When a robot backs into its dock, a sprung pin presses on this part and charges the battery. There is one for each pole, 42 mm apart in height.

- Datum: the contact's centre on the outer face of the robot's plastic rear panel.
- The pin lands up to 25 mm to either side and 5 mm up or down, and slides as the robot settles.
- Current: 8 A. It leaves through the middle one of three M3 countersunk screws, whose 3.4 mm holes in the panel lie at x = 0 and ±25.
- At least 15 mm must stay free between the two poles.
- Sockets beside it leave x = ±55 free.
- Disinfectant mist settles on it, and it is wiped.
- 800 a year.

The pin must find metal anywhere in its landing zone. At 74 x 20 mm the plate reaches 12 mm past the pin's side error and 5 mm past its error in height. The two poles stay 42 - 20 = 22 mm apart.

Brass conducts well and is easily cut and countersunk. Ten microns of nickel keep the face from tarnishing under the mist. The plate is laser cut and tumbled, and its corners have a radius of 4 mm, so a cloth doesn't catch.

The 3 mm thickness comes from the screws. A countersink of 6.8 mm takes the heads flush, so that the sliding pin doesn't catch on them, and still leaves 1.3 mm of straight hole under the cone. For 8 A the 47 mm² left beside a screw hole are ample.

CAD program (FreeCAD, mm):

```python
"""Charging contact."""

import FreeCAD as App
import Part
from FreeCAD import Vector

CLEAR = {3: 3.4, 4: 4.5, 6: 6.6, 8: 9.0}
SINK = {3: 6.8, 4: 9.0}  # countersinks for ISO 10642
CONTACT_W = 74
CONTACT_H = 20
CONTACT_T = 3
CONTACT_R = 4
CONTACT_PITCH = 25

part = Part.makeBox(CONTACT_W, CONTACT_H, CONTACT_T, Vector(-CONTACT_W / 2, -CONTACT_H / 2, 0))
corners = [e for e in part.Edges if e.BoundBox.ZLength > CONTACT_T / 2]
part = part.makeFillet(CONTACT_R, corners)

sink_r = SINK[3] / 2
for x in (-CONTACT_PITCH, 0, CONTACT_PITCH):
    hole = Part.makeCylinder(CLEAR[3] / 2, CONTACT_T + 2, Vector(x, 0, -1))
    # 90 degree countersink: as deep as its radius
    sink = Part.makeCone(sink_r, 0, sink_r, Vector(x, 0, CONTACT_T), Vector(0, 0, -1))
    part = part.cut(hole).cut(sink)

result = part
Part.show(result)
```
